The upper arm of a desktop robot needs a smooth outer skin that slides on from below over a printed core and is then clamped by the elbow bracket; measure from the underside of the core's lid, at its centre, downward. The core has an oval lid 42 mm across at the mouth, with a plug 39 mm across under it, and a 22 mm tube that ends 78.8 mm down, and the bracket's flat web lies 84 mm down, pulled up by two M3 screws 6 mm either side of the axis, so all elbow loads (1.37 N m at stall, 2.94 N m of twist) pass through whatever lies between. A lead with a 10 x 4 mm plug comes out 13.5 mm behind the axis, and a forearm 39 mm thick must fold forward to 105° about an axis 102 mm down; its top is cut back, and begins 21.5 mm out from that axis. 200 a year, used indoors by children.

As the visible skin it is printed in white resin, standing on its mouth, and the holes in its floor drain it. The wall is 1.2 mm, because the sides carry nothing: the mouth stops 0.5 mm short of the lid, so that only the floor is clamped. Without that gap the mouth meets the lid just as the floor meets the tube, so a shell printed a little too deep bears on the lid, and the screws then load its sides and bend its floor. With it, shell and core can each be 0.2 mm out, and 0.1 mm is still free.

The floor does carry load, so the gap between core and bracket is filled solid: 1.6 mm of floor and a raised seat of 21 x 17 x 3.6 mm, 5.2 mm in all. The two M3 screws pass through it and clamp it tight.

The section is a full oval that follows the lid, 42.6 mm across at the mouth and 35.2 mm at the end. The end's middle is also shifted 2.5 mm back, which takes material away in front, where the forearm folds up.

Behind the seat, a slot of 12 x 5.6 mm lets the plug through. Its edges are chamfered on both sides so that the lead is not cut.

The model, in FreeCAD:

```python
"""Upper shell."""

import math
import FreeCAD as App
import Part
from FreeCAD import Vector

LEAD = 0.5                      # lead-in chamfer
WALL = 1.6
ARM_WALL = 1.2
CLEAR = {2: 2.4, 2.2: 2.6, 2.5: 2.9, 3: 3.4, 4: 4.5}
PLUG_SLOT = (5.6, 12)                           # a slot that a plug is threaded through
SLIT_DEPTH = 5
UPPER_L, UPPER_FULL = 80.4, 2.6
UPPER_ROWS = [(0, 21.3, 0), (-41, 20.1, 1), (-UPPER_L, 17.6, 2.5)]   # z, half width, y of the middle: the end is set back for the elbow's fold
CORE_D = 22
LID_GAP = 0.5                   # from the core's lid to the mouth, so that only the floor is clamped
BAND = (21, 17, 3.6)                            # the raised seat of the yoke
YOKE_SCREW = 6
Z = Vector(0, 0, 1)


def block(xs, ys, zs, r=0):
    """A block between three pairs of faces, its edges along z rounded."""
    lows, highs = zip(*(sorted(pair) for pair in (xs, ys, zs)))
    solid = Part.makeBox(*(b - a for a, b in zip(lows, highs)), Vector(*lows))
    if r:
        solid = solid.makeFillet(r, [e for e in solid.Edges if e.BoundBox.ZLength > 0.01])
    return solid


def mouth(y, z, out, width, height):
    """The lead-in of a rectangular pocket that opens up (out = 1) or down (out = -1) at z."""
    wires = []
    for c in (0, LEAD):
        dx, dy, level = width / 2 + c, height / 2 + c, z + out * (c - LEAD)
        corners = [(-dx, y - dy), (dx, y - dy), (dx, y + dy), (-dx, y + dy), (-dx, y - dy)]
        wires.append(Part.makePolygon([Vector(px, py, level) for px, py in corners]))
    return Part.makeLoft(wires, True, True)


def both(size):
    return -size, size


def about(middle, width):
    return middle - width / 2, middle + width / 2


def oval(half, z, y=0):
    """The full oval section of the upper arm."""
    turns = [2 * math.pi * k / 24 for k in range(24)]
    radii = [half / (abs(math.cos(t)) ** UPPER_FULL + abs(math.sin(t)) ** UPPER_FULL) ** (1 / UPPER_FULL) for t in turns]
    points = [Vector(r * math.sin(t), y + r * math.cos(t), z) for r, t in zip(radii, turns)]
    curve = Part.BSplineCurve()
    curve.interpolate(points, PeriodicFlag=True)
    return Part.Wire([curve.toShape()])


ELBOW_LEAD_Y = (CORE_D + SLIT_DEPTH) / 2

wide, deep, high = BAND
part = Part.makeLoft([oval(half, z, y) for z, half, y in UPPER_ROWS], True, False)
part = part.makeFillet(1.2, [e for e in part.Edges if e.CenterOfMass.z < 0.1 - UPPER_L])
part = part.cut(Part.makeLoft([oval(half - ARM_WALL, max(z, WALL - UPPER_L) + (z == 0) * 0.5, y) for z, half, y in UPPER_ROWS], True, False))
# the mouth is cut back from the lid, whose underside is at z = 0
part = part.cut(block(both(UPPER_ROWS[0][1] + 1), both(UPPER_ROWS[0][1] + 1), (-LID_GAP, 1)))
part = part.fuse(block(both(wide / 2), both(deep / 2), (-UPPER_L - high, -UPPER_L), r=2))
for x in both(YOKE_SCREW):
    part = part.cut(Part.makeCylinder(CLEAR[3] / 2, high + WALL, Vector(x, 0, -UPPER_L - high), Z))
# way for the elbow lead and its plug
slot_t, slot_w = PLUG_SLOT
part = part.cut(block(about(0, slot_w), about(ELBOW_LEAD_Y, slot_t), (-UPPER_L - 1, WALL - UPPER_L)))
for z, out in ((-UPPER_L, -1), (WALL - UPPER_L, 1)):
    part = part.cut(mouth(ELBOW_LEAD_Y, z, out, slot_w, slot_t))

result = part
Part.show(result)
```
